Needed: 200,000 a year of the driving wheel for a toy's single-stage reduction. It sits on a small motor, and heights are from the motor's face.

- Shaft 1 mm across, tip at z 3.5; nothing may stand above the tip
- Motor face opening 6.4 mm across, up to z 0.9
- Mating gear: PA6, 29 teeth, module 0.4, 20°, profile shift -0.4, tip diameter 12.16 mm, already thinned for backlash; covers z 1.0 to 3.2 at rest, and can rise 0.5 mm in flight by its end float
- Centre distance 7.6 mm
- 0.83 mN m in hover, 2 mN m at worst, at 35,400 rpm
- Quiet, with hardly any grease
- Fitted in one quick step on the line

The centre distance leaves 9 teeth. So few would normally be weak at the root, so the profile is shifted by +0.4. The root circle is then 2.8 mm and leaves 0.92 mm of wall round the bore. The worst tooth load is small: 2 mN m / 1.8 mm = 1.1 N.

Acetal slides well on the PA6 gear. Injection moulding forms teeth and bore in the same half of the mould, so they run true to each other, which matters at 35,400 rpm.

The bore is 0.96 mm, a 0.04 mm press on the shaft, with a lead-in at its mouth. The wheel is 2.8 mm wide and goes on until its end is flush with the shaft's tip. It then covers z 0.7 to 3.5, which overlaps the gear at rest by 0.3 mm at each side, so height errors of up to 0.3 mm cost no tooth width there. When the gear rises by its full 0.5 mm of float, it covers z 1.5 to 3.7 and loses 0.2 mm; the 2.0 mm that stays in mesh is ample for 1.1 N.

CAD program (CadQuery, mm):

```python
"""Pinion."""

from math import acos, cos, degrees, pi, radians, sin, tan
import cadquery as cq

MODULE = 0.4
PINION_TEETH = 9
SHIFT = 0.4
PINION_W = 2.8
PINION_PRESS = 0.04
PINION_ADDENDUM = 1
DEDENDUM = 1.4
SHAFT_D = 1


def polar(r, angle):
    return r * cos(radians(angle)), r * sin(radians(angle))


def press_seat(d, depth, lead_in):
    """The room of a round seat with its lead-in, entered at z = 0."""
    return (
        cq.Workplane("XZ")
        .polyline([(0, 0), (d / 2 + lead_in, 0), (d / 2, lead_in), (d / 2, depth), (0, depth)])
        .close()
        .revolve(360, (0, 0), (0, 1))
    )


def teeth(count, shift, addendum, thinned):
    """Involute teeth of 20 degrees, the first on +x."""
    pitch_r, angle = MODULE * count / 2, radians(20)
    base, root, tip = pitch_r * cos(angle), pitch_r - MODULE * (DEDENDUM - shift), pitch_r + MODULE * (addendum + shift)
    involute = lambda a: tan(a) - a
    thick = MODULE * (pi / 2 + 2 * shift * tan(angle)) - thinned
    half = lambda r: degrees(thick / 2 / pitch_r + involute(angle) - involute(acos(min(base / r, 1))))
    start, step = max(base, root), 360 / count
    middle = start + 0.4 * (tip - start)
    wheel = cq.Workplane("XY").moveTo(*polar(root, -half(start)))
    for k in range(count):
        a = k * step
        if start > root:
            wheel = wheel.lineTo(*polar(start, a - half(start)))
        wheel = (
            wheel
            .threePointArc(polar(middle, a - half(middle)), polar(tip, a - half(tip)))
            .threePointArc(polar(tip, a), polar(tip, a + half(tip)))
            .threePointArc(polar(middle, a + half(middle)), polar(start, a + half(start)))
        )
        if start > root:
            wheel = wheel.lineTo(*polar(root, a + half(start)))
        wheel = wheel.threePointArc(polar(root, a + step / 2), polar(root, a + step - half(start)))
    return wheel.close()


def make_pinion():
    """Pressed on the motor's shaft until the ram meets the shaft's end. Here z = 0 is the end toward the motor, 0.7 above the motor's face."""
    return (
        teeth(PINION_TEETH, SHIFT, PINION_ADDENDUM, 0)
        .extrude(PINION_W)
        .cut(press_seat(SHAFT_D - PINION_PRESS, PINION_W, 0.2))
    )


result = make_pinion()
```
